- Watertight top cover (IPX6) for a robot mower's electronics; 50,000 a year.
- Datum: centreline x, drive axle y, lawn z; mm.
- Lower housing: rim at z 150, 324 wide, y -120 to 460, seal 0.7 proud; bosses at (±28,-115), (±112,-113), (±157,-40/60/150/248/345), (±124,422), (±48,455).
- Through the top: camera ø24 at (0,342), z 253.5; stop switch ø12 (0,-12.5), its button's stems ø7 (±26,-12.5); key switch ø16 (0,236); height shaft ø10 (0,170); lead sockets ø8 (±80,-84).
- Through the front: sensors ø12 at z 212 and 191; charging studs ø5 at x ±31, z 196.
- Keys at y 56 and display at y 92, sealed by a foil 88 x 74 glued over them, under a lid with ø5 pins at y 265, z 247, and magnets at (±56,-8).
- Trim on top, z 228, fixed at (±96,64), (±96,225), (±88,345) by 3.5 mm screws from inside, with a bonded seal under each head.
- Guide rods ø8 end inside at (±72,170).
- Load: a branch, 160 N.

Every joint in this cover would need a seal, so it is one moulding, in PC-ABS, which is tough and takes a gloss for the flanks that show. Walls are 4 mm, and the sides have 2° of draft.

A flat flange lies on the housing's seal under 18 screws, at most 100 mm apart. From it a tower rises to z 228, with a raised deck for the camera. Under the lid a well 16 mm deep holds keys, display, key switch and height knob. Rain that gets into it leaves by an 8 mm gutter, which runs out through both flanks.

The camera, switches, sockets, sensors and studs each have a recess for an O-ring, and the camera, key switch, sockets and sensors have a flat in their holes so they can't turn. The guide rods end in blind sockets, which need no seal. Slotted saddles carry the lid's pins. A 5 mm hole takes a vent membrane.

The part in build123d (millimetres):

```python
"""Canopy. The sealed cover; only its flanks and the camera deck show."""

import math
from build123d import *

WALL, THIN = 4, 3  # large covers; small mouldings
DRAFT, CORE_DRAFT = 1, 0.6
COVE = 2
PILOT = {2.9: 2.3, 3.5: 2.8, 4.2: 3.3}  # cored holes for thread-forming screws
CLEAR = {2.9: 3.4, 3.5: 4, 4.2: 4.6, 4: 4.5}
MAGNET_SEAT = 6.1
GLAND_W = 1.9
GLAND_DEEP = 1.15
CUT = Mode.SUBTRACT
FRAME_SCREWS = [(96, 64), (96, 225), (88, 345)]
OPENING_X, OPENING_Y = 68, (-37, 386)  # the opening in the trim, which lid, stop button and camera deck fill
CROWN_Z = (241, 254)  # the lid's top lies on a bow that has these heights at the opening's two ends
CANOPY_X, CANOPY_Y, CANOPY_R, CANOPY_Z, CANOPY_DRAFT = 131, (-66, 441), (62, 90), 228, 2
DECK_Y, DECK_Z, CAMERA_Y = 276, 253.5, 342
DECK_DIMPLE = (-31, 308)
WELL_X, WELL_Y, WELL_Z, GUTTER_Y = 56, (26, 254), 212, (39, 47)
LID_RIM = 6
HINGE_Y = 265
HINGE_D = 5
LID_MAGNET = (56, -8)
CATCH_GAP = 2.5
STOP_Y = (-31, 6)
STOP_STEM_X = 26
STOP_STEM_Z = 216
KEYS_X, KEYS_Y, DISPLAY_Y, KEYPAD_Z = (-27, -9, 9, 27), 56, 92, 202.3
KEYPAD_Y = 78
KEYPAD_HOLES = (42, 36)
FISHEYE_Z, TOF_Z, CONTACT_X, CONTACT_Z = 212, 191, 31, 196  # in the canopy's front
SENSOR_D, SENSOR_FLAT, PANORAMA_D, PANORAMA_FLAT = 12, 11, 24, 22.5  # threaded barrels; a flat keeps each upright in its hole
STUD_D = 5
STUD_RING = 8
JACKS = [(-80, -84), (80, -84)]
JACK_D = 8
JACK_FLAT = 7.2
VENT_AT = (30, -84)
MAIN_AT = (0, 236)
MAIN_D = 16
MAIN_FLAT = 15
TUB = [(112, -104, 20), (146, -48, 20), (146, 444, 102)]  # corners of its right half at the rim, with their radii
RIM_Z = 150
FLANGE_W = 16
COVER_SCREWS = [(28, -115), (112, -113), (157, -40), (157, 60), (157, 150), (157, 248), (157, 345), (124, 422), (48, 455)]
CUT_Y = 170
CUT_HIGH = 60
CUT_LOW = 30
CUP_TOP = 173
ROD_X = 72
ROD_D = 8
LEAD = 40
NUT_H = 20
KNOB_Z = 214
KNOB_R = 32
DETENT_R = 25
HEIGHT_STEP = 5
STROKE = CUT_HIGH - CUT_LOW


def tan(angle):
    return math.tan(math.radians(angle))


def both(points):
    """Places on the right, and their mirror images."""
    return [(side * p[0], *p[1:]) for p in points for side in (1, -1)]


def four(x, y, about=0):
    return both([(x, about - y), (x, about + y)])


def outline(corners, grow=0):
    """A face through corners (x, y) or (x, y, radius), counter-clockwise; grow moves all its edges outward."""
    edges, ends = [], []
    for k, (x, y, *r) in enumerate(corners):
        p = Vector(x, y)
        a, b = (p - Vector(*corners[k - 1][:2])).normalized(), (Vector(*corners[(k + 1) % len(corners)][:2]) - p).normalized()
        turn = math.atan2(a.cross(b).Z, a.dot(b))
        p += Vector(a.Y + b.Y, -a.X - b.X) * (grow / (1 + a.dot(b)))
        radius = max(r[0] + math.copysign(1, turn) * grow, 0.5) if r and r[0] else 0
        reach = radius * math.tan(abs(turn) / 2)
        ends.append((p - a * reach, p + b * reach))
        edges.append(Edge.make_tangent_arc(ends[-1][0], a, ends[-1][1]) if radius else None)
    lines = [Edge.make_line(ends[k - 1][1], ends[k][0]) if (ends[k - 1][1] - ends[k][0]).length > 1e-6 else None for k in range(len(ends))]
    face = Face(Wire([e for pair in zip(lines, edges) for e in pair if e]))
    return face if face.normal_at().Z > 0 else -face


def mirrored(corners):
    """A whole outline from the corners of its right half."""
    return corners + [(-c[0], *c[1:]) for c in corners[::-1]]


def oblong(x, y0, y1, r=0, grow=0, at=0):
    """A face from -x to x about at, and from y0 to y1; r may differ at the two ends."""
    r0, r1 = r if isinstance(r, tuple) else (r, r)
    return outline([(at + x, y0, r0), (at + x, y1, r1), (at - x, y1, r1), (at - x, y0, r0)], grow)


def prism(face, z0, z1, draft=DRAFT):
    """A face carried from z0 to z1; it narrows on the way by its draft."""
    way = Vector(0, 0, abs(z1 - z0))
    solid = Solid.extrude_taper(face, way, draft) if draft else Solid.extrude(face, way)
    return Pos(0, 0, z0) * (solid if z1 > z0 else solid.mirror(Plane.XY))


def pin(d, z0, z1, at=(0, 0), draft=0):
    """Round, d across at z1, and wider toward z0 by its draft."""
    base, h = Plane((*at, z0), x_dir=(1, 0, 0), z_dir=(0, 0, z1 - z0)), abs(z1 - z0)
    return Solid.make_cone(d / 2 + h * tan(draft), d / 2, h, base) if draft else Solid.make_cylinder(d / 2, h, base)


def boss(screw, root, tip, at):
    return pin(2 * screw, root, tip, at, 0.7)


def pilot(screw, mouth, floor, at):
    """The cored hole for a thread-forming screw, with its lead-in."""
    way = math.copysign(1, floor - mouth)
    r = PILOT[screw] / 2 + 0.05
    return Pos(*at) * Solid.revolve(lathe([(0, mouth), (r + 0.4, mouth), (r, mouth + 0.6 * way), (r - abs(floor - mouth) * tan(CORE_DRAFT), floor), (0, floor)]), 360, Axis.Z)


def lathe(points):
    """Half the section of a round piece, from (radius, z) points."""
    return Plane.XZ * outline(points)


def side_view(face, half):
    """A face drawn in (y, z), carried across from -half to half."""
    return Solid.extrude(Plane.YZ.offset(-half) * face, (2 * half, 0, 0))


def softened(solid, z, radius):
    """Rounds the edges that lie at one height."""
    return solid.fillet(radius, [e for e in solid.edges() if abs(e.bounding_box().min.Z - z) + e.bounding_box().size.Z < 1e-3])


def inside_corners(shape, where=lambda p: True):
    """The edges at which two faces meet in a sharp inside corner; where chooses among them by their middles."""
    sides = {}
    for face in shape.faces():
        for edge in face.edges():
            sides.setdefault(edge, []).append((face, edge))
    found = []
    for (first, edge), *others in sides.values():
        if others and where(middle := edge.position_at(0.5)):
            a, b = first.normal_at(middle), others[0][0].normal_at(middle)
            if a.get_angle(b) > 25 and a.cross(b).dot(edge.tangent_at(0.5)) < 0:
                found.append(edge)
    return found


def flatted(d, across, grow=0):
    """The section of a shaft with one flat."""
    r, x = d / 2 + grow, across - d / 2 + grow
    y = math.sqrt(r * r - x * x)
    return Face(Wire([Edge.make_three_point_arc((x, y), (-r, 0), (x, -y)), Edge.make_line((x, -y), (x, y))]))


def gland(d, z, at=(0, 0)):
    """The recess for an O-ring round a barrel of diameter d, in a face at the height z."""
    return pin(d + 2 * GLAND_W, z - GLAND_DEEP, z + 1, at)


def round_cut(d, at=(0, 0)):
    """A hole through everything."""
    return pin(d, -20, 300, at)


ALONG_Y = Plane.XZ.location  # drawn in (x, z); its z is -y


def crown_z(y):
    return CROWN_Z[1] - (CROWN_Z[1] - CROWN_Z[0]) * ((OPENING_Y[1] - y) / (OPENING_Y[1] - OPENING_Y[0])) ** 2


HINGE_Z = crown_z(HINGE_Y) - LID_RIM


def canopy_plan(grow=0):
    return oblong(CANOPY_X, *CANOPY_Y, CANOPY_R, grow)


def opening_plan(grow=0, y0=OPENING_Y[0], y1=OPENING_Y[1], r=(12, 28)):
    return oblong(OPENING_X, y0, y1, r, grow)


STOP_MID = sum(STOP_Y) / 2
STOP_GUIDE_Z = CANOPY_Z + 8


def tub_plan(grow=0):
    return outline(mirrored(TUB), grow)


ROD_AT = both([(ROD_X, CUT_Y)])


def rod_socket(mouth, floor, at):
    """Holds one end of a guide rod."""
    r, way = ROD_D / 2 + 0.07, math.copysign(1, floor - mouth)
    wide = r + abs(floor - mouth) * tan(CORE_DRAFT)
    return Pos(*at) * Solid.revolve(lathe([(0, mouth), (wide + 0.7, mouth), (wide, mouth + way), (r, floor), (0, floor)]), 360, Axis.Z)


def canopy_body(inset=0):
    """The tower with its camera deck, less the well under the lid and the gutter that drains it to both sides."""
    tower = softened(prism(canopy_plan(-inset), RIM_Z, CANOPY_Z - inset, CANOPY_DRAFT), CANOPY_Z - inset, 4.5 - inset)
    deck = prism(opening_plan(-0.6 - inset, DECK_Y - 1, r=(6, 28)), CANOPY_Z - 6, DECK_Z - inset)
    well = softened(prism(oblong(WELL_X, *WELL_Y, 12, inset), CANOPY_Z + 1, WELL_Z - inset, 3), WELL_Z - inset, 2 + inset)
    gutter = softened(prism(oblong(CANOPY_X + 10, *GUTTER_Y, 0, inset), CANOPY_Z + 1, WELL_Z - inset, 2), WELL_Z - inset, COVE + inset)
    return tower.fuse(deck).cut(well, gutter).clean()


def canopy_face(x, z):
    """A place on the canopy's front, with z pointing out of it."""
    return Pos(x, CANOPY_Y[1] - (z - RIM_Z) * tan(CANOPY_DRAFT), z) * Rot(CANOPY_DRAFT - 90, 0, 0)


SENSOR_HOLE, STUD_HOLE = Rot(0, 0, 90) * flatted(SENSOR_D, SENSOR_FLAT, 0.2), oblong(STUD_D / 2, -STUD_D / 2, STUD_D / 2, 0, 0.2)
FRONT_PORTS = [(SENSOR_HOLE, SENSOR_D, 0, FISHEYE_Z), (SENSOR_HOLE, SENSOR_D, 0, TOF_Z), *((STUD_HOLE, STUD_RING, s * CONTACT_X, CONTACT_Z) for s in (1, -1))]
KEYPAD_AT, STOP_AT = four(*KEYPAD_HOLES, KEYPAD_Y), both([(STOP_STEM_X, STOP_MID)])
DETENT_AT, DETENT_FLOOR = (0, CUT_Y + DETENT_R), 198
KNOB_STEPS = [k * 360 * HEIGHT_STEP / LEAD for k in range(STROKE // HEIGHT_STEP + 1)]
POINTER = -45
THRUST_Z, CATCH_Z = CUP_TOP + THIN + NUT_H, CANOPY_Z - CATCH_GAP


def front_ports(reach):
    """The holes in the canopy's front, each with the recess for its O-ring."""
    near, far = 8 - CANOPY_Y[1], -CANOPY_Y[1] - reach
    outside = canopy_face(0, TOF_Z) * prism(oblong(60, -60, 60), -GLAND_DEEP, 40, 0)
    return [(ALONG_Y * Pos(x, z) * prism(section, near, far, 0)).fuse(ALONG_Y * pin(d + 2 * GLAND_W, near, far, (x, z)) & outside) for section, d, x, z in FRONT_PORTS]


def saddle(side):
    """Carries one pin of the lid. A lid that is forced past its stop springs out over the low crest, and is pushed back up the ramp."""
    r, crest = HINGE_D / 2 + 0.1, HINGE_Z - 1.3
    slot = Pos(HINGE_Y, HINGE_Z) * outline(mirrored([(r + 0.05, -r, r), (r + 0.3, 4)]))
    ramp = outline([(HINGE_Y - 36, CANOPY_Z), (HINGE_Y - 4, crest), (HINGE_Y, crest), (HINGE_Y, 260), (HINGE_Y - 36, 260)])
    return prism(oblong(1.8, HINGE_Y - 35, HINGE_Y + 8, at=side * (OPENING_X + 2)), CANOPY_Z - 1, HINGE_Z + 2.5, 0.7).cut(side_view(slot, 100), side_view(ramp, 100))


under = WELL_Z - WALL
with BuildPart() as part:
    add([canopy_body(), prism(tub_plan(FLANGE_W), RIM_Z, RIM_Z + WALL, 2)])
    add(canopy_body(WALL), mode=CUT)
    fillet(inside_corners(part.part), COVE)
    # Saddles for the lid's pins, guides of the stop button, seats of the magnets
    add([saddle(1), saddle(-1), *(pin(d, CANOPY_Z - 1, z, p, 0.5) for p in STOP_AT for d, z in ((11.6, STOP_STEM_Z), (14, STOP_GUIDE_Z)))])
    add([pin(10, CANOPY_Z - 1, CATCH_Z - 3, p, 2) for p in both([LID_MAGNET])])
    # Sockets of the guide rods, bearing of the height screw, pocket of its detent, bosses of the keypad
    add([pin(12.4, CANOPY_Z - 1, WELL_Z, p, DRAFT) for p in ROD_AT])
    add([pin(16, under + 1, THRUST_Z, (0, CUT_Y), DRAFT), pin(17, under + 1, KNOB_Z, (0, CUT_Y)), pin(10.5, under + 1, DETENT_FLOOR - 2.5, DETENT_AT, DRAFT), pin(10.5, under + 1, KNOB_Z, DETENT_AT),
         *(boss(2.9, under + 1, KEYPAD_Z, p) for p in KEYPAD_AT)])
    holes = [round_cut(10.3, (0, CUT_Y)), pin(12.5, KNOB_Z - 2, KNOB_Z + 1, (0, CUT_Y)), pin(6.3, DETENT_FLOOR, KNOB_Z + 1, DETENT_AT)]
    holes += [h for p in STOP_AT for h in (pin(7.35, STOP_GUIDE_Z, STOP_STEM_Z, p, 0.55), pin(9.8, STOP_GUIDE_Z - 2, STOP_GUIDE_Z, p))]
    keyed = [(PANORAMA_D, PANORAMA_FLAT, DECK_Z, (0, CAMERA_Y)), (MAIN_D, MAIN_FLAT, WELL_Z, MAIN_AT), *((JACK_D, JACK_FLAT, RIM_Z + WALL, p) for p in JACKS)]
    holes += [h for d, flat, z, p in keyed for h in (Pos(*p) * prism(flatted(d, flat, 0.2), z - WALL - 1, z, 0), gland(d, z, p))]
    holes += [round_cut(12.4, (0, STOP_MID)), gland(12, CANOPY_Z, (0, STOP_MID)), round_cut(5, VENT_AT), pin(3, DECK_Z, DECK_Z - 1, DECK_DIMPLE, 20)]
    holes += [pin(MAGNET_SEAT, CATCH_Z - 3, CATCH_Z, p) for p in both([LID_MAGNET])] + [pilot(2.9, KEYPAD_Z, WELL_Z - 1.2, p) for p in KEYPAD_AT]
    holes += [rod_socket(WELL_Z, CANOPY_Z - WALL, p) for p in ROD_AT]
    holes += [round_cut(CLEAR[4.2], p) for p in both(COVER_SCREWS)] + [round_cut(CLEAR[3.5], p) for p in both(FRAME_SCREWS)] + front_ports(2)
    holes += [round_cut(14, (x, KEYS_Y)) for x in KEYS_X] + [prism(oblong(27, DISPLAY_Y - 11.5, DISPLAY_Y + 11.5, 2), under - 1, WELL_Z + 1, 0)]
    # The scale of cutting heights
    holes += [Pos(0, CUT_Y) * Rot(0, 0, POINTER + a) * prism(oblong(3.5, -0.7, 0.7, at=KNOB_R + 9), WELL_Z - 0.5, WELL_Z + 1, 0) for a in KNOB_STEPS]
    add(holes, mode=CUT)

result = part.part
```
